A robot vacuum's battery sits in a well that opens downward. This part closes the well, and the owner removes it to change the pack.

Datum: centre of the well, on the robot's underside; x across, y forward, z up; mm.
- Well opening: 136.4 × 38.9, centred. A bay for the plug adds x −56 to −38, y +9 to +35.
- Screw posts for 2.9 tapping screws (head 5.5 × 2.4) at (±45, −27) and (±31, +27), seats at z 4.4 in 9.4 holes.
- The housing's recess will be cut to the hatch's outline, 0.2 larger all round.
- Pack: 400 g, underside at z 4.4. Two foam pads, 24 × 18 × 3, lie on the hatch at (±38, 0) and should be squeezed by a third.
- Nothing may stand below the underside: it slides over door sills and wet floors.
- 60,000 a year.

The pack's underside and the pads settle the thickness. A 3 mm pad squeezed by a third is 2 mm, so the hatch's inner face lies at 4.4 − 2 = 2.4 mm, and the hatch is a flat 2.4 mm plate, flush with the underside.

The outline follows the well with a margin of 2.8 mm all round, and 2.6 mm at the plug bay's left and front edges, to rest on the housing. The screws lie outside that rectangle, so rounded ears 10.6 mm wide reach out to them.

A 2.4 mm plate is too thin to sink a 2.4 mm head and still hold it. At each screw a 9 mm boss therefore rises to the seat at 4.4 mm. The head's recess is 2.6 mm deep, which leaves the head 0.2 mm below the surface and 1.8 mm of plastic under it. The bosses also locate the hatch in the 9.4 mm holes.

Injection moulded ABS suits the volume and takes the knocks from sills.

The part in FreeCAD (millimetres):

```python
"""Battery hatch. The origin lies on the ground under the robot's middle: the centre of the well is at y = 91, and the robot's underside at z = 10."""

import FreeCAD as App
import Part
from FreeCAD import Vector
from math import sqrt


def both(*points):
    """Each point, and its twin on the left."""
    return [(s * x, y) for x, y in points for s in (1, -1)]


CLEAR = 3.2
FLOOR = 10
HATCH_SCREWS, HATCH_TOP, HATCH_HEAD, HATCH_SEAT = both((45, 64), (31, 118)), FLOOR + 2.4, FLOOR + 2.6, FLOOR + 4.4
BATTERY, BATTERY_Y = (135, 37.5, 37.5), 91  # eight 18650 cells, 4S2P
PLUG_BAY = (-56, -38, 100, 126)


def rect(x0, x1, y0, y1, r):
    k = r * (1 - sqrt(0.5))
    edges = [
        Part.LineSegment(Vector(x0 + r, y0, 0), Vector(x1 - r, y0, 0)),
        Part.Arc(Vector(x1 - r, y0, 0), Vector(x1 - k, y0 + k, 0), Vector(x1, y0 + r, 0)),
        Part.LineSegment(Vector(x1, y0 + r, 0), Vector(x1, y1 - r, 0)),
        Part.Arc(Vector(x1, y1 - r, 0), Vector(x1 - k, y1 - k, 0), Vector(x1 - r, y1, 0)),
        Part.LineSegment(Vector(x1 - r, y1, 0), Vector(x0 + r, y1, 0)),
        Part.Arc(Vector(x0 + r, y1, 0), Vector(x0 + k, y1 - k, 0), Vector(x0, y1 - r, 0)),
        Part.LineSegment(Vector(x0, y1 - r, 0), Vector(x0, y0 + r, 0)),
        Part.Arc(Vector(x0, y0 + r, 0), Vector(x0 + k, y0 + k, 0), Vector(x0 + r, y0, 0)),
    ]
    return Part.Face(Part.Wire([e.toShape() for e in edges]))


def slot(a, b, d):
    a, b = Vector(a[0], a[1], 0), Vector(b[0], b[1], 0)
    along = (b - a).normalize() * (d / 2)
    across = Vector(-along.y, along.x, 0)
    edges = [
        Part.LineSegment(a - across, b - across),
        Part.Arc(b - across, b + along, b + across),
        Part.LineSegment(b + across, a + across),
        Part.Arc(a + across, a - along, a - across),
    ]
    return Part.Face(Part.Wire([e.toShape() for e in edges]))


def plate(faces, z0, z1):
    solids = [face.translated(Vector(0, 0, z0)).extrude(Vector(0, 0, z1 - z0)) for face in faces]
    return solids[0].multiFuse(solids[1:]).removeSplitter()


def discs(d, points, z0, z1):
    return [Part.makeCylinder(d / 2, z1 - z0, Vector(x, y, z0)) for x, y in points]


def hatch_outline():
    ears = [slot(screw, (screw[0], BATTERY_Y), 10.6) for screw in HATCH_SCREWS]
    wing = rect(PLUG_BAY[0] - 2.6, HATCH_SCREWS[3][0], PLUG_BAY[2], PLUG_BAY[3] + 2.6, 3)
    w, h = BATTERY[0] + 7, BATTERY[1] + 7
    return [rect(-w / 2, w / 2, BATTERY_Y - h / 2, BATTERY_Y + h / 2, 4), wing] + ears


def make_battery_hatch():
    p = plate(hatch_outline(), FLOOR, HATCH_TOP)
    p = p.multiFuse(discs(9, HATCH_SCREWS, HATCH_TOP, HATCH_SEAT)).removeSplitter()
    p = p.cut(discs(6, HATCH_SCREWS, FLOOR, HATCH_HEAD))
    p = p.cut(discs(CLEAR, HATCH_SCREWS, HATCH_HEAD, HATCH_SEAT))
    return p.removeSplitter()


result = make_battery_hatch()
Part.show(result)
```
